Please design the front plate of a drone's frame. Four battery packs slide in through it and stop against it; a 10 g shock can push each 2 kg pack back with 200 N. Datum is the aircraft's centre line and arm plane, x across, z up.

Pack bodies are 58 mm wide, from z −63 to 45, centred at x ±105.5 and ±169.5. Their caps are equally wide and reach z 51. A computer 104 mm wide and 44 mm high must come out through the middle.

Behind the plate lie a 2 mm deck centred at z −68.5 and a 1.5 mm deck at z 49.75, each with 20 mm tabs at x ±35 and ±170. Walls 1.5 mm thick at x ±69.75 have 20 mm tabs at z −10. Bay trims are held from the front by M3 screws at x ±75.5, ±137.5 and ±199.5, z −67.5 and 58. The plate is seen, and gets rained on. 100 a year.

The trims' screws have no room for nuts behind, so the plate itself takes the threads. That sets its thickness: 3 mm gives M3 six turns. It is laser-cut from 6061-T6, then its twelve holes are drilled and tapped. Black anodising protects the visible face.

The plate measures 412 × 137 mm, just enough to surround both decks and the outer screws. Each pair of packs gets one opening, 124 × 110 mm. Its upper edge lies at z 46, so the packs' caps overlap it by 5 mm and stop there, with the upper deck close behind to back the strip.

The central opening is 108 × 98 mm. It passes the computer with 2 mm at each side and also lets air in. Slots for the deck tabs are 20.4 × 2.4 mm, wide enough for glue and for either deck.

The model, in build123d:

```python
"""Front bulkhead, drawn flat: y is the brief's z, and z points forward from the plate's back."""

import math
from build123d import *

SKIN = 1.5
BELLY_Z = -71
PLATE_T, WEB_T, FACE_T, OUTER_WALL_T = 2, 1.5, 3, 2
LOWER_Z = BELLY_Z + SKIN  # underside of the lower deck
UPPER_Z = 49  # underside of the upper deck
OUTER_WALL_X = 204
INNER_WALL_X = 69
DECK_HALF_W = OUTER_WALL_X + OUTER_WALL_T
TAB_L = 20
TAB_PLAY = 0.2
END_TAB_Z = -10
WINDOW_R = 8
BRACE_W = 9
FACE_TABS = (-170, -35, 35, 170)
FACE_BOTTOM, FACE_TOP, FACE_VENT = -72, 65, (-54, 54, -52, 46)  # the computer comes out through the vent
BAY_X = 137.5
PACK_PITCH = 64
PACK_W = 58
PACK_BOTTOM = -63
PACK_TOP = 45
LUG_X = (-62, 0, 62)
LUG_Z = (-67.5, 58)
SIDES = (1, -1)


def both_sides(windows):
    return [*windows, *((-right, -left, low, high, *(-way for way in brace)) for left, right, low, high, *brace in windows)]


def cut_windows(windows, radius=WINDOW_R):
    """Rounded windows, cut from the open sketch; a brace parts one into two triangles."""
    for left, right, low, high, *brace in windows:
        width, height = right - left, high - low
        with BuildSketch(mode=Mode.PRIVATE) as window:
            Rectangle(width, height)
            for way in brace:
                Rectangle(width + height, BRACE_W, rotation=way * math.degrees(math.atan2(height, width)), mode=Mode.SUBTRACT)
            fillet(window.vertices(), radius / 2 if brace else min(radius, width / 3, height / 3))
        add(Pos((left + right) / 2, (low + high) / 2) * window.sketch, mode=Mode.SUBTRACT)


def cut_holes(points, d):
    with Locations(*points):
        Circle(d / 2, mode=Mode.SUBTRACT)


BEZEL_SCREWS = [(s * BAY_X + x, z) for s in (-1, 1) for x in LUG_X for z in LUG_Z]
INNER_WALLS = [s * (INNER_WALL_X + WEB_T / 2) for s in SIDES]

half = (PACK_PITCH + PACK_W) / 2 + 1
with BuildPart() as wall:
    with BuildSketch():
        with Locations((0, (FACE_TOP + FACE_BOTTOM) / 2)):
            RectangleRounded(2 * DECK_HALF_W, FACE_TOP - FACE_BOTTOM, 2)
        cut_windows(both_sides([(BAY_X - half, BAY_X + half, PACK_BOTTOM - 1, PACK_TOP + 1)]), 2)
        cut_windows([FACE_VENT])
        with Locations(*((x, z) for x in FACE_TABS for z in (LOWER_Z + PLATE_T / 2, UPPER_Z + WEB_T / 2))):
            Rectangle(TAB_L + 2 * TAB_PLAY, PLATE_T + 2 * TAB_PLAY, mode=Mode.SUBTRACT)
        with Locations(*((x, END_TAB_Z) for x in INNER_WALLS)):
            Rectangle(PLATE_T + TAB_PLAY, TAB_L + 2 * TAB_PLAY, mode=Mode.SUBTRACT)
        cut_holes(BEZEL_SCREWS, 3)
    extrude(amount=FACE_T)

result = wall.part
```
